- Closes the control console of a mini dumper, at the front and at the rear. One design should serve both ends.
- Each end is a hoop of 25 mm tube: two legs 544 mm apart between centres, joined at the top by bends of 60 mm centreline radius. Datum: the middle of the top tube's centreline.
- The legs are straight for at least 300 mm below the datum.
- Four tapped M6 tabs stand inside the legs, 242 mm to each side, 85 and 255 mm down. The guard lies on them.
- The rear one also carries a plastic canister, 70 mm in diameter, 335 mm long and lying across, on two M6 bolts 240 mm apart, 140 mm down.
- Warm oil lines and valves behind it need air. Hands and clothing stay out.
- Knocks from knees, rain. 1,000 a year.

It carries almost nothing, so I use the thinnest stock sheet, 1.52 mm S235, laser-cut flat and powder coated. Without bends it needs no press brake and fits either end.

The guard is 511 × 263 mm and stays about 4 mm clear of the tubes, so tolerances in the bent hoops don't matter to its edge. Its 6.6 mm holes leave an M6 bolt only 0.3 mm each way, so the tabs must be welded on in a jig that holds them to the guard's hole pattern. Its upper corners have a 45 mm radius to follow the hoop's bends.

Six slots of 160 × 15 mm let air through but no hand, about 140 cm² in all. They stand in rows at 70, 195 and 240 mm below the datum. The wide gap between the first two rows is for the canister, which covers 105 to 175 mm, so it blocks no slot and its bolts have whole sheet round them. The front guard has the two canister holes as well and leaves them empty; that is cheaper than a second part.

The part in CadQuery (millimetres):

```python
"""End guard."""

import cadquery as cq

THIN = 1.52
CLEAR = {6: 6.6, 8: 9, 10: 11, 12: 13.5}  # clearance holes
SIDES = (-1, 1)  # left, right, seen from outside the console
HOOP = (25, 2)
HOOP_Y = 272
PANEL_BOLTS = [(s * 242, v) for s in SIDES for v in (-85, -255)]
CANISTER_BOLTS = [(s * 120, -140) for s in SIDES]


# Closes the console at the front and at the rear
x = HOOP_Y - HOOP[0] / 2 - 4
guard = (
    cq.Workplane("XY")
    .polyline([(-x, -280), (x, -280), (x, -17), (-x, -17)])
    .close()
    .extrude(THIN)
    .edges("|Z and <Y")
    .fillet(5)
    .edges("|Z and >Y")
    .fillet(45)
    .pushPoints([(s * 115, v) for s in SIDES for v in (-70, -195, -240)])
    .slot2D(160, 15)
    .cutThruAll()
    .pushPoints(PANEL_BOLTS + CANISTER_BOLTS)
    .circle(CLEAR[6] / 2)
    .cutThruAll()
)

result = guard
```
